We need an insulating guard behind and beside a 480 V breaker that is screwed to a steel plate.

Datum: the case's centre line (x), height (y), and forward from the case's back (z). The case fills x ±56.5, y 15 to 165, z 0 to 78; its upper terminals are live at y 156, and the lower ones at y 26.5 while it is on. The heads of all their screws lie open to the back, at z 14. Four M4 screws clamp case and guard to the plate at x ±19, y 29 and 156. Three grommets with 11.8 mm flanges stand at y 175, x -47.5, -9.5 and 28.5. Two 8 mm screw heads are at y 173, x -30.5 and 7.5.

Steel levers move beside the case, from x -62 and +61 outward, on the right only above y 125. On the left a pin's end on the lever reaches x -60.7, and the fixed head of the lever's pivot, 24 mm wide at y 78 and z 36, reaches x -59.3. Levers also cross in front of the case, down to z 79 below y 121 and to z 84 above. Above y 165.3 sits a shroud over the live leads, x ±56, whose back plate reaches x -65.5 and z 2.

It must pass 2,000 V for a minute and not feed a flame. 3,000 a year.

Only 4.5 mm is free between case and levers on the right, and 2.8 mm at the pivot's head on the left, so this is thin sheet: flame-retardant polycarbonate, 0.8 mm. That thickness stands far more than 2,000 V and adds little under the clamped case. A steel-rule die cuts outline and holes in one stroke, and the wings are folded hot.

The wings stand at x ±58.5, 1.6 mm off the case and over 2 mm from the levers' flat sides. On the left only 1.8 mm is left to the moving pin's end, and 0.4 mm to the pivot's head. That head stands still, so a wing that leans on it does no harm. Near the upper terminals they rise to z 82, 4 mm past the case's front. The left wing is 72 high lower down, under the lever that crosses there. The right one slopes away there, with a corner flap flared by 30°, which reaches x 79 below the levers.

The back panel starts at y 17, below the lower terminals' screws, and runs up to y 186.5 to cover the plate behind the upper terminals' screws and behind the live leads in the shroud. Its holes are 4.5 mm for the clamping screws, 12 for the grommets and 9 for the screw heads. Above y 165 the wings are cut free of the back and start at z 4, so the shroud's back plate passes under the left one.

The part in FreeCAD (millimetres):

```python
"""Barrier. Insulating sheet behind and beside the breaker, in the breaker's coordinates."""

import FreeCAD as App
import Part
from FreeCAD import Vector
from math import atan2, cos, degrees, dist, radians, sin, tan


def plus(p, q):
    return (p[0] + q[0], p[1] + q[1])


def minus(p, q):
    return (p[0] - q[0], p[1] - q[1])


def radial(r, angle, about=(0, 0)):
    return plus((r * cos(radians(angle)), r * sin(radians(angle))), about)


def heading(p, q):
    return degrees(atan2(q[1] - p[1], q[0] - p[0]))


CLEAR = {4: 4.5, 5: 5.5, 6: 6.6}                        # holes for screws
MID = 98
POLE = 38
POLES = (-POLE, 0, POLE)
BARRIER, BARRIER_Y, BARRIER_WING, BARRIER_BACK = 0.8, (22, 184), 82, (-56.5, 53, 17, 186.5)
BARRIER_FOLD, BARRIER_FLAP, BARRIER_FLARE = ((22, 8), (110, 61)), (24, 40), 30  # the right wing's corner stands off: fold line, tip along and across it, degrees
STAB_MID = 86.5
STAB_Z = 172
STAB_SCREWS = [(-POLE / 2, 1), (POLE / 2, 1)]
GROMMET_AT = (2, 3)
GROMMET_HOLE = 10
GROMMETS = [plus(GROMMET_AT, (STAB_MID + x, STAB_Z)) for x in POLES]
CASE_HALF = 56.5
CASE_ENDS = (15, 165)
MOUNT_SCREWS = [(s * POLE / 2, y) for y in (29, 156) for s in (-1, 1)]


def outline(*points):
    """A polygon; a third number rounds that corner."""
    edges, corners = [], []
    for a, p, b in zip(points[-1:] + points[:-1], points, points[1:] + points[:1]):
        at = Vector(p[0], p[1], 0)
        if len(p) > 2:
            r = p[2]
            u = (Vector(a[0], a[1], 0) - at).normalize()
            v = (Vector(b[0], b[1], 0) - at).normalize()
            half = u.getAngle(v) / 2
            first, last = at + u * (r / tan(half)), at + v * (r / tan(half))
            middle = at + (u + v).normalize() * (r / sin(half) - r)
            edges.append(Part.Arc(first, middle, last).toShape())
            corners.append((first, last))
        else:
            corners.append((at, at))
    for p, q in zip(corners, corners[1:] + corners[:1]):
        edges.append(Part.LineSegment(p[1], q[0]).toShape())
    return Part.Face(Part.Wire(Part.sortEdges(edges)[0]))


def rect(u0, u1, v0, v1, r):
    return outline((u0, v0, r), (u1, v0, r), (u1, v1, r), (u0, v1, r))


def discs(d, *centres):
    return [Part.makeCylinder(d / 2, 2 * BARRIER, Vector(c[0], c[1], -1.5 * BARRIER)) for c in centres]


def bent(t, *path, r=None):
    """The section of a sheet along its middle line, bent with an inside radius of r (one thickness)."""
    r, left, right = r or t, [], []
    ways = [heading(p, q) for p, q in zip(path, path[1:])]
    for p, a, b in zip(path, ways[:1] + ways, ways + ways[-1:]):
        bend = (b - a + 180) % 360 - 180
        for side, points in ((1, left), (-1, right)):
            corner = radial(t / 2 / cos(radians(bend / 2)), a + bend / 2 + 90 * side, p)
            points.append((*corner, r if bend * side > 0 else r + t) if abs(bend) > 0.01 else corner)
    return outline(*left, *right[::-1])


def slab(axis, a, b, face):
    """Extrudes a face from a to b along an axis."""
    # Sketches across x are in (y, z), across y in (x, z), across z in (x, y).
    way, turn = {
        "x": (Vector(1, 0, 0), App.Rotation(Vector(1, 1, 1), 120)),
        "y": (Vector(0, 1, 0), App.Rotation(Vector(1, 0, 0), 90)),
        "z": (Vector(0, 0, 1), App.Rotation()),
    }[axis]
    return face.transformed(App.Placement(way * a, turn).toMatrix()).extrude(way * (b - a))


t, x, (low, top), wing, root = BARRIER, CASE_HALF + 2, BARRIER_Y, BARRIER_WING, 4
both, (start, end), fold = [(low, root), (top, root), (top, wing - 10), (top - 8, wing)], BARRIER_FOLD, dist(*BARRIER_FOLD)
edge = radial(t, 90 - BARRIER_FLARE, (0, t))

# its fold lies along z
flap = slab("z", -fold, 0, bent(t, (0, 0), (0, t), edge))
corner = slab("x", -t / 2, t / 2, outline((0, 0), (BARRIER_FLAP[1], -BARRIER_FLAP[0], 1), (0, -fold)))
flare = App.Placement(Vector(edge[0], edge[1], 0), App.Rotation(Vector(0, 0, 1), -BARRIER_FLARE))
flap = flap.fuse(corner.transformed(flare.toMatrix())).removeSplitter()
on_wing = App.Placement(Vector(x, *start), App.Rotation(Vector(1, 0, 0), 90 + heading(start, end)))

p = slab("y", low, CASE_ENDS[1], bent(t, (-x, root), (-x, -t / 2), (x, -t / 2), (x, root)))
p = p.multiFuse([
    slab("x", -x - t / 2, -x + t / 2, outline(*both, (124, wing), (114, wing - 10), (low, wing - 10))),
    slab("x", x - t / 2, x + t / 2, outline(*both, (150, wing), (125, end[1]), end, start)),
    flap.transformed(on_wing.toMatrix()),
    slab("z", -t, 0, rect(*BARRIER_BACK, 1)),  # covers the plate behind the terminals' screws and the shroud
]).removeSplitter()
p = p.cut(
    discs(CLEAR[4], *MOUNT_SCREWS)
    + discs(GROMMET_HOLE + 2, *[minus(c, (MID, 0)) for c in GROMMETS])
    + discs(9, *[plus(c, (STAB_MID - MID, STAB_Z)) for c in STAB_SCREWS])
)

result = p.removeSplitter()
Part.show(result)
```
